This is the last rigid link of a robot arm, between a hinge and a telescope. From the hinge axis (x) and mid-height (z), the hinge end swings ±50° between ears at z = ±15.6, rounded to a radius of 21 mm. It holds a worm gearbox, x = -14 to 24, 36 mm wide and 22 mm high, with M3 holes above and below at x = -4.5 and 9.5, y = ±14.5, and two flanged bushes 12 x 14 x 4 (flange 20 x 1). A gear block sits on y = -21, with 2.9 mm screws at (34, 10.7) and (47.5, -10.7) and a key 14.8 mm high, 2 mm deep, from x = 30.1 to 52. Tracks sit on z = ±21, on 8 mm spigots at x = 33.5 and 57.5 with 2.9 mm screws. The telescope's root, 42 x 30.6 mm, its upper and lower rear edges rounded to 5 mm, starts at x = 65.1 with screws at x = 96.5 and 111. The hinge takes 8 N m, the telescope's joint 6 N m. Five a year, indoors.

At five a year with this many pockets, the link is printed in PLA. It lies on its side, so that bars and ears run along the layers.

The hinge end is 30.6 mm high and leaves 0.3 mm to each ear. Its cheeks are 4.2 mm thick round the gearbox. Screw heads are countersunk and the bushes' flanges recessed, so nothing stands into that gap. The bush seats are reamed in line after printing.

Beyond the hinge the body is 42 mm square. Side windows 15 mm high save mass, leave a 3 mm web and take the gear block's key.

Each track has one round seat and one slot 1 mm longer. The round seat places the track, and the slot absorbs scatter between two prints.

The fork's ears are 5.4 mm thick and hold the telescope with four screws. On its side, the arm loads each with 6,000 / (2 × 14.5) = 207 N, before the throat's floor helps.

The model, in CadQuery:

```python
"""End link."""

import cadquery as cq

SHORT = 100
PLAY = 0.3  # between printed faces that slide
SLIP = 0.5  # the second of two printed pegs lies in a slot that is so much longer each way
LINK_HALF, LINK_EDGE_R = 21, 3
ROOT_END, ROOT_HALF = 24.5, 15.3
THROAT_BACK, THROAT_R, THROAT_HALF = 35, 5, ROOT_HALF + PLAY
WINDOW_START, WINDOW_HALF = 30, 7.5
WEB = 3  # between the side windows
BUSH_D = 14
BUSH_L = 4
BUSH_FLANGE = (20, 1)
BUSH_Z = ROOT_HALF
EAR_SCREWS_X = (96.5, 111)  # hold the telescope in the last fork
PILOT = 2.3
CLEAR = 3.3
SPIGOT_D = 8
SPIGOT_H = 1.5
SHORT_SCREWS_X = (33.5, 57.5)
CASE_X = (-14, 24)
CASE_HALF_H = 11
CASE_SCREWS = [(x, y) for x in (-4.5, 9.5) for y in (-14.5, 14.5)]
COUNTERSINK = (6.9, 90)
BLOCK_SCREWS = [(34, 10.7), (47.5, -10.7)]
BOTH = (1, -1)
BUSH_SEAT_Z, BUSH_RECESS_D = BUSH_Z - BUSH_FLANGE[1], BUSH_FLANGE[0] + 1.4


def facing(x, z, way):
    """A workplane at (x, 0, z) whose normal points up (1) or down (-1)."""
    return cq.Workplane(cq.Plane(origin=(x, 0, z), xDir=(1, 0, 0), normal=(0, 0, way)))


length = SHORT
track_screws = SHORT_SCREWS_X
start, pocket_end = CASE_X

part = (
    cq.Workplane("XY")
    .moveTo(length, LINK_HALF)
    .lineTo(start, LINK_HALF)
    .lineTo(start, -LINK_HALF)
    .lineTo(length, -LINK_HALF)
    .threePointArc((length + LINK_HALF, 0), (length, LINK_HALF))
    .close()
    .extrude(LINK_HALF, both=True)
    .edges("|X or %CIRCLE")
    .fillet(LINK_EDGE_R)
)

throat = (
    cq.Workplane("XZ")
    .center(length, 0)
    .rect(2 * THROAT_BACK, 2 * THROAT_HALF)
    .extrude(LINK_HALF, both=True)
    .edges("|Y")
    .fillet(THROAT_R)
)
pocket = (
    cq.Workplane("XZ")
    .center(pocket_end + 0.1 - 20, 0)
    .rect(40, 2 * CASE_HALF_H + 0.2)
    .extrude(LINK_HALF, both=True)
)
shoulders = (
    cq.Workplane("XZ")
    .pushPoints([(ROOT_END - 20, s * (ROOT_HALF + 5)) for s in BOTH])
    .rect(40, 10)
    .extrude(LINK_HALF, both=True)
)
part = part.cut(throat).cut(pocket).cut(shoulders)
part = part.edges("|Y and <X").chamfer(0.8)

windows = (
    cq.Workplane("XY")
    .pushPoints([((WINDOW_START + length) / 2, s * (WEB / 2 + LINK_HALF) / 2) for s in BOTH])
    .rect(length - WINDOW_START, LINK_HALF - WEB / 2)
    .extrude(WINDOW_HALF, both=True)
)
part = part.cut(windows)

lead = 0.4  # lead-in chamfer of the seats
peg_d, peg_depth = SPIGOT_D + 0.2, SPIGOT_H + 0.3
placing, slipping = track_screws
for s in BOTH:
    # case screws and hinge bushes
    part = (
        part.copyWorkplane(facing(0, s * ROOT_HALF, s))
        .pushPoints(CASE_SCREWS)
        .cskHole(3.4, *COUNTERSINK, depth=5)
    )
    part = part.copyWorkplane(facing(0, s * BUSH_Z, s)).pushPoints([(0, 0)]).cboreHole(
        BUSH_D, BUSH_RECESS_D, BUSH_FLANGE[1], depth=BUSH_FLANGE[1] + BUSH_L
    )
    part = part.cut(
        facing(0, s * BUSH_SEAT_Z, -s).circle(BUSH_D / 2 + lead).extrude(lead, taper=45)
    )

    # a round seat places the piece, and a slot keeps it from turning
    round_seat = facing(placing, s * LINK_HALF, -s)
    part = part.cut(round_seat.circle(peg_d / 2).extrude(peg_depth))
    round_seat = facing(placing, s * LINK_HALF, -s)
    part = part.cut(round_seat.circle(peg_d / 2 + lead).extrude(lead, taper=45))
    slot = facing(slipping, s * LINK_HALF, -s)
    part = part.cut(slot.slot2D(2 * SLIP + peg_d, peg_d).extrude(peg_depth))
    slot = facing(slipping, s * LINK_HALF, -s)
    lead_d = peg_d + 2 * lead
    part = part.cut(slot.slot2D(2 * SLIP + lead_d, lead_d).extrude(lead, taper=45))

    part = (
        part.copyWorkplane(facing(0, s * LINK_HALF, s))
        .pushPoints([(x, 0) for x in track_screws])
        .hole(PILOT, 11)
    )
    part = (
        part.copyWorkplane(facing(0, s * LINK_HALF, s))
        .pushPoints([(x, 0) for x in EAR_SCREWS_X])
        .hole(CLEAR, 6)
    )

part = (
    part.copyWorkplane(cq.Workplane("XZ", origin=(0, -LINK_HALF, 0)))
    .pushPoints(BLOCK_SCREWS)
    .hole(PILOT, 9)
)

result = part
```
